- Joins a rail block to the plate that carries a pick-up unit's lift cylinder.
- Datum: centre of the rail block's upright face.
- Block: M3 threads on a 20 mm square, 3.5 mm deep.
- Lift plate: 8 mm thick, its top 19 mm below the datum. Three M4 screws come up through it, 4 mm in front of the face, at 0 and 17.5 mm each side.
- Magnet arm: rests 19 mm above the datum, with two M3 screws 4 mm each side.
- A cylinder slider moves along 9 mm in front of the face.
- End stops: 6.6 mm buttons, 4 mm in front of the face and 9 mm above and below the datum. Their faces are 194 mm apart and the travel is 150 mm.
- Loads: 185 N against the stops; 155 N up or down, 105 mm in front of the face, if the lift is blocked.
- 60 a year.

The slider leaves 9 mm. The plate takes 8 mm and its screw heads are sunk 3 mm, flush with the front, so 1 mm of air remains. Under each head 5 mm of metal stays, and an M3 × 8 screw then enters the block by 3 mm without bottoming.

Travel and stops fix the width at 44 mm, and the plate's own side faces strike the buttons. The height is 38 mm, from lift plate to arm.

A blocked lift gives 155 N × 105 mm = 16 N m. The three M4 screws in the lower edge have only 4 mm of lever, so each takes about 1.4 kN, against a proof load near 5 kN for class 8.8. Their threads are 10 mm deep, and the outer two pass outside the sunk heads.

Two M3 threads in the top edge hold the arm. Milled from 6061-T6 plate and anodised.

The model, in build123d:

```python
"""Carriage back, lying on the face that meets the rail block. From the datum: x across, y up, z to the front.
So UP in the code looks to the front of the mounted part, FRONT looks down and REAR looks up."""

from build123d import *

UP = (0, 0, 1)
FRONT = (0, -1, 0)
REAR = (0, 1, 0)
PITCH = {3: 0.5, 4: 0.7, 5: 0.8, 6: 1, 8: 1.25, 10: 1.5, 12: 1.75, 20: 1.5}
CLEAR = {3: 3.4, 4: 4.5, 5: 5.5, 6: 6.6, 8: 9, 10: 11}
RECESS = {3: 6.5, 4: 8, 5: 10, 6: 11, 8: 15, 10: 18}
SUNK_DEPTH = {m: m + 0.5 for m in RECESS}
BEAM_H = 36
RAIL_HOLES = 20
CARRIAGE_W, CARRIAGE_T, CARRIAGE_SCREWS, CARRIAGE_SUNK = 44, 8, 35, 3
SLIDER_GAP = 1
CARRIAGE_BACK_H = BEAM_H + 2 * SLIDER_GAP
MAGNET_SCREWS = 8


def facing(spot, out, x=None):
    return Plane(origin=spot, x_dir=x, z_dir=out).location


def about(size, middle=0):
    return middle - size / 2, middle + size / 2


def corners(w, d, z=0, x=0, y=0):
    return [(u, v, z) for u in about(w, x) for v in about(d, y)]


def block(x, y, z, r=0, mode=Mode.ADD):
    with BuildSketch(Plane.XY.offset(z[0])) as outline:
        with Locations((sum(x) / 2, sum(y) / 2)):
            RectangleRounded(x[1] - x[0], y[1] - y[0], r) if r else Rectangle(x[1] - x[0], y[1] - y[0])
    extrude(outline.sketch, z[1] - z[0], mode=mode)


def drill(spots, out, d, depth, lead_in=0):
    below = dict(align=(Align.CENTER, Align.CENTER, Align.MAX), mode=Mode.SUBTRACT)
    with Locations(*[facing(s, out) for s in spots]):
        Cylinder(d / 2, depth, **below)
        if lead_in:
            Cone(d / 2, d / 2 + lead_in, lead_in, **below)


def tap(spots, out, m, depth):
    """A blind thread, with its core drilled three pitches deeper. A thread right through is a plain hole of its size."""
    drill(spots, out, m, depth)
    drill(spots, out, round(m - PITCH[m], 1), depth + 3 * PITCH[m])


def counterbore(spots, out, m, depth, sunk=None):
    drill(spots, out, CLEAR[m], depth)
    drill(spots, out, RECESS[m], sunk or SUNK_DEPTH[m])


CARRIAGE_SCREW_X = (0, *about(CARRIAGE_SCREWS))

with BuildPart() as p:
    block(about(CARRIAGE_W), about(CARRIAGE_BACK_H), (0, CARRIAGE_T))
    counterbore(corners(RAIL_HOLES, RAIL_HOLES, CARRIAGE_T), UP, 3, CARRIAGE_T, CARRIAGE_SUNK)
    tap([(x, -CARRIAGE_BACK_H / 2, CARRIAGE_T / 2) for x in CARRIAGE_SCREW_X], FRONT, 4, 10)
    tap([(x, CARRIAGE_BACK_H / 2, CARRIAGE_T / 2) for x in about(MAGNET_SCREWS)], REAR, 3, 7)

result = p.part
```
